Two identical plates, one at the front and one at the rear, tie the side walls of a small robot arm's turret together. That makes 4,000 a year. Datum: the turret's middle plane and the floor's underside.

- The side walls' inner faces stand 25.5 mm to each side. Each wall is 3 mm thick and has slots for tabs 5.5 high at heights 4 and 18. An M3 screw comes through each wall at height 11 and reaches 9 mm past the inner face.
- A lengthwise support, 3 mm thick and centred 4.5 mm right of the middle, pushes a 5 mm high tab through the plate at height 8.5.
- At the front, levers turn on an axis 29 mm up and 9.5 mm behind the plate's mid-plane. They sweep a radius of 15.3 mm, within 16 mm of the middle. Above 24 mm the arm itself passes.
- The joint carries 0.18 N m about the vertical axis.
- Pupils assemble it without glue and should see through it.

The walls have to be pulled tight by screws that enter the plate edge-on, and a 3 mm sheet is too thin to thread there. So each end has a T-slot that traps a standard M3 nut, 3.5 mm in from the edge. The slot is 10 mm deep, 1 mm more than the screw needs. Tabs above and below it locate the wall and take the shear.

Laser-cut 3 mm acrylic gives the slots, the tabs and the see-through look in one cut. The tabs stand out by one sheet and have 0.5 mm chamfers to find their slots.

The plate is 22 mm high. Its near face is 8 mm from the lever axis, so the levers come down to 29 - √(15.3² - 8²) = 16 mm there. A scoop with its floor at 15 mm clears them, 33 mm wide at the bottom and 43 mm at the top. Only the front plate needs it, but one shape serves both ends.

CAD program (FreeCAD, mm):

```python
"""Cross plate, drawn lying flat: x runs to the right from the turret's middle plane, y up from the floor's underside."""

import FreeCAD as App
import Part
from FreeCAD import Vector

SHEET = 3                      # order it sorted to 0.1: the slots allow no more
FIT = 0.2                      # a slot is this much larger than its tab or nut
LEAD_IN = 0.5                  # chamfer on the corners of a tab
CLEAR_D = 3.2                  # an M3 screw runs in this hole
NUT_AF, NUT_H = 5.5, 2.4       # ISO 4032 M3
NUT_SLOT_DEPTH = 10
TURRET_HALF = 25.5             # to the inner faces of the side plates
CROSS_H, CROSS_SCREW, CROSS_TAB, CROSS_TAB_PITCH, CROSS_NUT = 22, 11, 5.5, 14, 3.5
SCOOP_H, SCOOP_FOOT, SCOOP_MOUTH = 15, 33, 43   # clears the levers
SUPPORT_TAB = 5
SUPPORT_TAB_H = 8.5
Y_SUPPORT = 3   # from the middle to the left face of the lengthwise support


def location(x, y, angle=0):
    return App.Placement(Vector(x, y, 0), App.Rotation(Vector(0, 0, 1), angle))


def prism(*points):
    corners = [Vector(x, y, 0) for x, y in points]
    return Part.Face(Part.makePolygon(corners + corners[:1])).extrude(Vector(0, 0, SHEET))


def slots(size, *places):
    length, width = size[0] + FIT, size[1] + FIT
    return [Part.makeBox(length, width, SHEET, Vector(x - length / 2, y - width / 2, 0)) for x, y in places]


def tabs(width, *places):
    """Each stands out along its +x by one sheet."""
    half = width / 2
    tab = prism((0, -half), (SHEET - LEAD_IN, -half), (SHEET, LEAD_IN - half), (SHEET, half - LEAD_IN), (SHEET - LEAD_IN, half), (0, half))
    return [tab.transformed(place.toMatrix()) for place in places]


def nut_slot(place, nut_at):
    """A T-slot that runs along +x from the plate's edge, for an M3 screw and its nut."""
    screw = Part.makeBox(NUT_SLOT_DEPTH + 1, CLEAR_D, SHEET, Vector(-1, -CLEAR_D / 2, 0))
    screw = screw.makeFillet(0.8, [e for e in screw.Edges if abs(e.CenterOfMass.z - SHEET / 2) < 0.01])
    nut = Part.makeBox(NUT_H + FIT, NUT_AF + FIT, SHEET, Vector(nut_at, -(NUT_AF + FIT) / 2, 0))
    return screw.fuse(nut).transformed(place.toMatrix())


plate = Part.makeBox(2 * TURRET_HALF, CROSS_H, SHEET, Vector(-TURRET_HALF, 0, 0))
plate = plate.cut(prism((-SCOOP_FOOT / 2, SCOOP_H), (SCOOP_FOOT / 2, SCOOP_H), (SCOOP_MOUTH / 2, CROSS_H), (-SCOOP_MOUTH / 2, CROSS_H)))
scoop_edges = [e for e in plate.Edges
               if abs(e.CenterOfMass.z - SHEET / 2) < 0.01 and abs(e.CenterOfMass.x) < SCOOP_MOUTH / 2 + 0.01]
plate = plate.makeFillet(2, scoop_edges)

for way in (-1, 1):
    y = CROSS_SCREW + way * CROSS_TAB_PITCH / 2
    plate = plate.multiFuse(tabs(CROSS_TAB, location(-TURRET_HALF, y, 180), location(TURRET_HALF, y)))
plate = plate.removeSplitter()

plate = plate.cut(nut_slot(location(-TURRET_HALF, CROSS_SCREW), CROSS_NUT))
plate = plate.cut(nut_slot(location(TURRET_HALF, CROSS_SCREW, 180), CROSS_NUT))
for slot in slots((SHEET, SUPPORT_TAB), (Y_SUPPORT + SHEET / 2, SUPPORT_TAB_H)):
    plate = plate.cut(slot)

result = plate.removeSplitter()
Part.show(result)
```
